- Closes a water regulator on a climbing robot's foot, clamps its rubber diaphragm and carries the cap that sets its spring.
- Datum: the diaphragm's upper face, z = 0, on the regulator's axis.
- Diaphragm: 68 mm across, free to move inside 43 mm. Four 2.9 mm tapping screws with 5.5 mm heads, on a 59 mm circle, go through it into plastic.
- On the diaphragm: a disc 28 mm across, up to z = 5 at its centre.
- Spring: 12 mm outside, from the disc up to the cap's inner end at z = 32.
- Cap: 28 mm across, internal M20 × 1.5 thread 10.5 mm deep, mouth at z = 19. It must screw 2 mm up or down from there.
- Load: about 7 N from the spring, plus the clamping of the diaphragm.
- Splashed constantly; twelve a year.

Every interface is round and on one axis, so I turn the cover from 6061-T6 bar. Dome and thread are cut from one side and the inner room from the other. Anodising protects it from the water.

A flange 68 mm across and 3 mm thick presses the diaphragm all round, outside a room of 43 mm. Four 3.4 mm holes take the screws. The step above the flange is 52 mm across, which leaves 0.75 mm beside the screw heads.

The dome is 48 mm across and ends at z = 17. That leaves 2 mm below the cap's mouth, just the downward setting it needs. Its walls are 2.5 mm at the side and 3 mm on top, ample for a 7 N spring.

The M20 neck rises to z = 27, so the cap still has 0.5 mm above it when fully down. Its 14 mm bore passes the 12 mm spring freely. A relief at its root gives the thread a clean end.

The part in CadQuery (millimetres):

```python
"""Regulator cover."""

import cadquery as cq

CLEAR = {3: 3.4, 4: 4.5, 5: 5.5}  # clearance holes, ISO 273
REG_D, REG_FLANGE, REG_PCD, REG_STEP, REG_DOME, REG_DOME_H, REG_DOME_R = 68, 3, 59, (52, 6), 48, 17, 7
REG_ROOM = 43
REG_WALL = 3
REG_NECK = 20
REG_NECK_H = 27
REG_NECK_BORE = 14

REG_RELIEF = (17.6, 3)

(step_d, step_h), (relief_d, relief_w), neck, room_h = REG_STEP, REG_RELIEF, REG_NECK / 2, REG_DOME_H - REG_WALL
room_r = REG_DOME_R - REG_WALL

cover = (
    cq.Workplane("XZ")
    .moveTo(REG_ROOM / 2, 0)
    .lineTo(REG_D / 2, 0)
    .lineTo(REG_D / 2, REG_FLANGE)
    .lineTo(step_d / 2, REG_FLANGE)
    .lineTo(step_d / 2, step_h)
    .lineTo(REG_DOME / 2, step_h)
    .lineTo(REG_DOME / 2, REG_DOME_H - REG_DOME_R)
    .tangentArcPoint((REG_DOME / 2 - REG_DOME_R, REG_DOME_H), relative=False)
    .lineTo(relief_d / 2, REG_DOME_H)
    .lineTo(relief_d / 2, REG_DOME_H + relief_w)
    .lineTo(neck, REG_DOME_H + relief_w)
    .lineTo(neck, REG_NECK_H - 1.2)
    .lineTo(neck - 1.2, REG_NECK_H)
    .lineTo(REG_NECK_BORE / 2, REG_NECK_H)
    .lineTo(REG_NECK_BORE / 2, room_h)
    .lineTo(REG_ROOM / 2 - room_r, room_h)
    .tangentArcPoint((REG_ROOM / 2, room_h - room_r), relative=False)
    .close()
    .revolve(360, (0, 0), (0, 1))
)

screws = (
    cq.Workplane("XY")
    .polarArray(REG_PCD / 2, 45, 360, 4)
    .circle(CLEAR[3] / 2)
    .extrude(REG_NECK_H)
)

result = cover.cut(screws)
```
